Hip width on our exoskeleton is set by a slide in each end of a cross tube. Design the slide. Datum: the machine's middle plane and the tube's axis; y outward, x rearward, z up, at the middle setting.

The tube's bore is 44 x 24 mm and ends at y 155. Two M6 lever studs pass through it vertically at x -14, y 123 and x 14, y 140, and clamp the slide with 4 kN each. The slide moves 30 mm each way, and at the narrowest must stay outside y 31. The hip arm's face is at y 190, with a pocket 43.8 x 23.8 mm, 2 mm deep, corners 3.3 mm; four M6 screws come through at x ±15, z ±6.5. A wire bundle passes along the axis through a bush that needs a 16 mm hole. The arm twists the slide with 110 N m. 120 a year.

Twist governs here, together with a hole for the wires and two slots for the levers. I mill the slide from solid 7075, hard anodised for sliding, at 43.7 x 23.7 mm, which is 0.3 mm under the bore. A tube's bore can stray by more than that, so the sliding length is milled 0.3 mm under the measured bore of each lot; only the outer 3 mm, which serve the pocket, always stay at 43.7 x 23.7 mm. The edges of the slide's 2 mm chamfers would foul the pocket's 3.3 mm corners by 0.18 mm, and those of 2.2 mm ones still by 0.12 mm. They clear only from 2.7 mm, so on those outer 3 mm the chamfers are 3 mm, which leaves 0.04 mm.

It runs from y 62 to 192: the inner end stops at 32 at the narrowest, and 63 mm stays in the tube at the widest. The outer end sits 2 mm deep in the arm's pocket, which takes the twist; otherwise the four screws would carry 110 / (4 x 0.0163 m) = 1.7 kN each in shear.

The slots give each stud its 60 mm of travel. Between them the 16 mm bore leaves a closed core with walls of 2.7 mm at the thinnest, and 110 N m gives about 58 MPa there. The threads are 14 mm deep, and their core holes end 2 mm short of the nearer slot.

The model, in build123d:

```python
"""Pelvis slide. Slides in the beam to set the width; y runs outward from the wearer's middle"""

from math import atan2, degrees, hypot
from build123d import *

HUB_Y = 215  # middle of the wearer to the hip arm's outer face at the joint
PELVIS_TRAVEL = 30
PITCH = {2.5: 0.45, 3: 0.5, 4: 0.7, 5: 0.8, 6: 1, 8: 1.25}
CLEAR = {2.5: 2.9, 3: 3.4, 4: 4.5, 5: 5.5, 6: 6.6}
TUBE_PLAY = 0.3
ARM_T = 25
BEAM_W = 50
BEAM_H = 30
BEAM_WALL = 3
SLIDE_W, SLIDE_H = BEAM_W - 2 * BEAM_WALL - TUBE_PLAY, BEAM_H - 2 * BEAM_WALL - TUBE_PLAY
SLIDE_L, SLIDE_KEY, SLIDE_BORE, SLIDE_CHAMFER = 130, 2, 16, 2
KEY_END, KEY_CHAMFER = 3, 3  # the outer end clears the round corners of the arm's pocket
SLIDE_END = HUB_Y - ARM_T + SLIDE_KEY
SLIDE_SCREWS = [(x, y) for x in (-15, 15) for y in (-6.5, 6.5)]
PELVIS_LEVERS = [(-14, 123), (14, 140)]
UP = (Align.CENTER, Align.CENTER, Align.MIN)
CUT = Mode.SUBTRACT


def toward(a, b, distance):
    """The point that lies distance from a on the way to b."""
    share = distance / hypot(b[0] - a[0], b[1] - a[1])
    return a[0] + (b[0] - a[0]) * share, a[1] + (b[1] - a[1]) * share


def slot(a, b, width, mode=Mode.ADD):
    with Locations(((a[0] + b[0]) / 2, (a[1] + b[1]) / 2)):
        SlotCenterToCenter(hypot(b[0] - a[0], b[1] - a[1]), width, rotation=degrees(atan2(b[1] - a[1], b[0] - a[0])), mode=mode)


def stud_slot(a, b, mode=Mode.ADD):
    """A slot whose ends stop an M6 stud at a and at b."""
    short = (CLEAR[6] - 6) / 2
    slot(toward(a, b, short), toward(b, a, short), CLEAR[6], mode)


def bosses(points, d, z0, z1, mode=Mode.ADD):
    with Locations(*[(x, y, min(z0, z1)) for x, y in points]):
        Cylinder(d / 2, abs(z1 - z0), align=UP, mode=mode)


def holes(points, d, z0, z1):
    bosses(points, d, z0, z1, CUT)


def tapped(points, size, z, depth):
    """Blind threads from the face at z, upward if depth is positive; the core hole goes three pitches further."""
    holes(points, size, z, z + depth)
    holes(points, round(size - PITCH[size] + 0.01, 1), z, z + depth * (1 + 3 * PITCH[size] / abs(depth)))


with BuildPart() as slide:
    for end, length, edge in ((SLIDE_END, KEY_END, KEY_CHAMFER), (SLIDE_END - KEY_END, SLIDE_L - KEY_END, SLIDE_CHAMFER)):
        with BuildSketch(Plane.XZ.offset(-end)) as section:
            Rectangle(SLIDE_W, SLIDE_H)
            chamfer(section.vertices(), edge)
            Circle(SLIDE_BORE / 2, mode=CUT)
        extrude(amount=length)
    with BuildSketch():
        for x, y in PELVIS_LEVERS:
            stud_slot((x, y - PELVIS_TRAVEL), (x, y + PELVIS_TRAVEL))
    extrude(amount=SLIDE_H, both=True, mode=CUT)
    with Locations(Plane.XZ):
        tapped(SLIDE_SCREWS, 6, -SLIDE_END, 14)

result = slide.part
```
